- Adjustable end stop of an air-driven table: a piston lands on a soft pad on its tip.
- Lengths in mm from the tip.
- Cover: M8×1 thread, nearly 12 long. Its outer face lies 12.25 from the tip at full swing, and the stop must go in a further 9.95.
- Outside the cover: a sealing washer 1.2 thick, then a lock nut 6.4 high, both on the same thread.
- Pad: 6.4 across, on a 3 mm stem 2.5 long whose last 0.9 is a 3.6 barb.
- Load: 850 N along the axis at the hardest stop.
- Set from the outer end with an ordinary key while the nut is loose.
- Oil mist outside, moist air inside.
- Two per product, so 3,000 a year.

The length adds up from the neighbours: 12.25 to the cover's face, 1.2 of washer, 6.4 of nut and 9.95 of adjustment make 29.8 mm. I make it 30.5, so that the end chamfer still stands clear of the nut at the innermost setting.

It is turned from 42CrMo4 and threaded over its whole length, since nut, washer and cover all move along it. A 4 mm hexagon socket, 4 mm deep, is broached in the outer end; a head would get in the way of the nut. Nickel plating guards against rust.

The tip has a 3 mm hole, 2.5 mm deep, with a 3.6 mm groove at the bottom where the barb opens out. Behind the tip face, this is the weakest loaded section: the thread's core less the groove leaves about 26 mm², so 850 N gives 33 MPa. The flat face around the hole backs the pad.

CAD program (build123d, mm):

```python
"""Stop bolt. The tip is at z = 0, the socket at the top."""

from math import radians, tan
from build123d import *

POINT = 140  # angle of the drills' points
LEAD = 0.3  # lead-in at the socket and at the seat of the pad's stem
STOP_D = 8
STOP_L, STOP_CHAMFER = 30.5, 0.7
STOP_KEY, STOP_KEY_PLAY, STOP_KEY_DEPTH, STOP_KEY_DRILL_DEPTH = 4, 0.04, 4, 5  # hexagon socket
BUMPER_SEAT_D, BUMPER_SEAT_DEPTH = 3, 2.5  # for the pad's stem
BARB_D = 3.6
BARB_L = 0.9
UP = (Align.CENTER, Align.CENTER, Align.MIN)
DOWN = (Align.CENTER, Align.CENTER, Align.MAX)


def point_length(d, angle=POINT):
    return d / 2 / tan(radians(angle / 2))


def turned(outline, axis=Axis.Z):
    """A solid of revolution; the outline is (radius, z) about Z, or (x, radius) about X."""
    with BuildPart() as solid:
        with BuildSketch(Plane.XZ):
            Polygon(*outline, align=None)
        revolve(axis=axis)
    return solid.part


def stepped_hole(*steps, mouth=0.0, point=True):
    """What the tools take out of a hole that goes down from z = 0: steps of (diameter, depth), a chamfer, a drill's point."""
    outline, z = [(0, 0)], -mouth
    if mouth:
        outline.append((steps[0][0] / 2 + mouth, 0))
    for d, depth in steps:
        outline += [(d / 2, z), (d / 2, -depth)]
        z = -depth
    return turned(outline + [(0, z - point * point_length(steps[-1][0]))])


def facing(origin, outward):
    """The place of a hole or a part on a face, with z out of the metal."""
    return Location(Plane(origin=origin, z_dir=outward))


key_hole = stepped_hole((STOP_KEY, STOP_KEY_DRILL_DEPTH), mouth=LEAD)
seat = stepped_hole((BUMPER_SEAT_D, BUMPER_SEAT_DEPTH), mouth=LEAD, point=False)
with BuildPart() as bolt:
    Cylinder(STOP_D / 2, STOP_L, align=UP)
    chamfer(bolt.edges().filter_by(GeomType.CIRCLE), STOP_CHAMFER)
    with Locations(facing((0, 0, 0), (0, 0, -1))):
        add(seat, mode=Mode.SUBTRACT)
    with Locations((0, 0, BUMPER_SEAT_DEPTH)):
        Cylinder(BARB_D / 2, BARB_L, align=DOWN, mode=Mode.SUBTRACT)
    with Locations((0, 0, STOP_L)):
        add(key_hole, mode=Mode.SUBTRACT)
    with BuildSketch(Plane.XY.offset(STOP_L)):
        RegularPolygon((STOP_KEY + STOP_KEY_PLAY) / 2, 6, major_radius=False)
    extrude(amount=-STOP_KEY_DEPTH, mode=Mode.SUBTRACT)

result = bolt.part
```
